A robotic mower cuts with three small blades that swing freely under a disc. Design the blade.

Its pivot is the datum, 63.5 mm from the disc's centre. There a screw with a shoulder 6 mm across leaves a gap of 1.0 mm between its head and the disc, and the blade must stay loose in it. The disc's rim is at 72.5 mm. The three should cut a circle of 180 mm, and when a blade is knocked right back, it should stick out no more than 1 mm beyond the rim.

The disc turns at 2,800 rpm and changes direction from time to time to even out wear. Grass is wet, and there are twigs and the odd stone. Owners replace blades themselves. For new mowers alone we need 450,000 a year.

To reach the 180 mm circle the blade extends 26 mm from its pivot; with its width of 18 mm, the corners come to 90 mm radius. Behind the pivot it has 9 mm, so when it is folded right back the middle of its end is flush with the disc's rim, and its corners stand out by 0.5 mm.

It is 0.6 mm thick, which leaves 0.4 mm free in the gap. At 2.5 g, its pull at full speed is 0.0025 x 0.0725 x 293² = 16 N, a few MPa beside the hole. Stones set the limit, not speed, and a light blade that swings gives way to them.

The disc reverses, so both long edges are ground, at 20°. The 6.3 mm hole turns freely on the shoulder.

The steel is stainless 420, which resists wet grass and still hardens, here to about 50 HRC: hard enough to hold an edge without chipping like a razor. A flat outline with one hole is blanked and pierced in one stroke, then hardened and ground.

The part in FreeCAD (millimetres):

```python
"""Blade. It swings about the origin and points to +x; both long edges are ground."""

import math
import FreeCAD as App
import Part
from FreeCAD import Vector


def tan(degrees):
    return math.tan(math.radians(degrees))


BLADE = (35, 18, 0.6)
BLADE_EYE = 9
BLADE_HOLE = 6.3

length, width, t = BLADE
blade = Part.makeBox(length, width, t, Vector(-BLADE_EYE, -width / 2, 0))
blade = blade.makeFillet(0.5, [e for e in blade.Edges if e.BoundBox.ZLength > t / 2])

for s in (1, -1):
    corners = [(s * width / 2, 0), (s * (width / 2 - 2 * t / tan(20)), 2 * t), (s * width, 2 * t), (s * width, 0)]
    points = [Vector(-20, y, z) for y, z in corners]
    bevel = Part.Face(Part.makePolygon(points + points[:1])).extrude(Vector(60, 0, 0))
    blade = blade.cut(bevel)

blade = blade.cut(Part.makeCylinder(BLADE_HOLE / 2, 3, Vector(0, 0, -1)))

result = blade
Part.show(result)
```
